- When a circuit breaker opens, a lever on its jackshaft runs into a dashpot. This part sits in the lever's fork and meets the dashpot's head.
- Fork: two plates 20.6 mm apart, with a Ø11.94 pin across them, 55 mm from the jackshaft's axis.
- The plates' ends are rounded to 13 mm about that pin and must land on a fixed stop. This part must stay inside that radius.
- Dashpot head: steel, with a flat 11 mm across. It can be screwed nearer or farther.
- Load: the springs release at most 73 J, taken over 14 mm: 73 / 0.014 = 5.2 kN on average.
- Over those 14 mm the pin also moves 3.4 mm sideways across the head.
- Indoor switchgear; 600 a year.

A plain roller suits this contact: as the lever swings, it can roll the 3.4 mm across the dashpot's head instead of scraping.

It is turned from heat-treated 42CrMo4 and blackened. A Ø20 cylinder on an 11 mm flat sees 0.418 × √(5200 × 210,000 / (11 × 10)) = 1300 MPa of contact pressure, which would flatten mild steel.

Ø20 leaves a 4 mm wall round the pin. It also keeps the roller 3 mm inside the plates' rounded ends, so the plates reach the fixed stop and the roller does not.

The bore is reamed to 12 mm, 0.06 mm over the pin, so that it turns freely. At 20.4 mm long it fills the fork but for 0.2 mm. That keeps it in place without any fixing of its own. All edges have 0.4 mm chamfers.

The part in build123d (millimetres):

```python
"""Buffer roller."""

from functools import cache
from build123d import *

END_PLAY = 0.2
EDGE = 0.4  # chamfer on turned ends
LEVER_X = 10.3
PIN_D = 12
BUFFER_D = 20
LOW = (Align.CENTER, Align.CENTER, Align.MIN)


def rims(builder):
    """The round edges of both ends."""
    rings = builder.edges().filter_by(GeomType.CIRCLE).group_by(Axis.Z)
    return rings[0] + rings[-1]


@cache
def spacer(outside, bore, length):
    with BuildPart() as ring:
        Cylinder(outside / 2, length, align=LOW)
        Hole(bore / 2)
        chamfer(rims(ring), EDGE)
    return ring.part


result = spacer(BUFFER_D, PIN_D, 2 * LEVER_X - END_PLAY)
```
